Two posts tie the front of a robot's caster deck to its base plate. The base plate's top is 29 mm above the floor and the deck's underside 95 mm. At each post, an M6 stud stands 14 mm up from the base plate, and an M6 screw comes down through the deck and reaches 15 mm below it, both on the post's axis.

When a front caster strikes a door sill at full speed, the deck is pushed up, and one post is estimated to be pulled with 1,400 N. A caster swivels nearby: it sweeps a radius of 63 mm about a point 83 mm from the post's axis. The post is turned onto its stud in a space open to a spanner from the side. The robots run indoors, and 600 posts are needed a year.

The length is fixed at 95 − 29 = 66 mm. What remains is how to grip the post and how to thread it. Hexagon bar answers the first: a spanner on the flats draws it down on its stud without any milling. Aluminium 6061-T6, 19 mm across flats, is 22 mm across corners, and leaves 9 mm to the sweeping caster.

Each end has a blind M6 hole, drilled 22 mm and threaded 18 mm deep. That takes the 14 mm stud and the 15 mm screw without either bottoming, and leaves 22 mm solid between the holes. The pull of 1,400 N puts 1,400/20.1 = 70 MPa in the M6 screw, and less in the thicker post around it.

The ends are turned to an 18 mm face with a 45° chamfer, so no hexagon corner digs into the plates. A lathe parts, drills and taps the bar.

CAD program (build123d, mm):

```python
"""Lower post. It stands on z = 0, the base plate's top, 29 mm above the floor."""

from build123d import *

CASTER_H = 95
BASE_Z = 25
BASE_T = 4
POST_FLATS = 19
BASE_TOP = BASE_Z + BASE_T
M6_TAP, M6_DRILL, M6_CORE = 18, 22, 5  # blind M6 holes
DOWN = (0, 0, -1)
FRONT = (0, 1, 0)
KEEP = Mode.INTERSECT


def hexagon(flats, z=0):
    with BuildSketch(Plane.XY.offset(z)) as sketch:
        RegularPolygon(flats / 2, 6, major_radius=False)
    return sketch.sketch


def turned(points, axis=Axis.Z):
    """A body of revolution from (radius, height) points."""
    with BuildPart() as part:
        with BuildSketch(Plane(axis.position, x_dir=FRONT, z_dir=Vector(FRONT).cross(axis.direction))):
            with BuildLine():
                Polyline(*points, close=True)
            make_face()
        revolve(axis=axis)
    return part.part


length = CASTER_H - BASE_TOP

face = POST_FLATS / 2 - 0.5
with BuildPart() as part:
    extrude(hexagon(POST_FLATS), length)
    add(turned([(0, 0), (face, 0), (face + 3, 3), (face + 3, length - 3), (face, length), (0, length)]), mode=KEEP)
    for end in (Plane.XY.offset(length), Plane(z_dir=DOWN, origin=(0, 0, 0))):
        with Locations(end):
            CounterBoreHole(M6_CORE / 2, 3, M6_TAP, M6_DRILL)

result = part.part
```
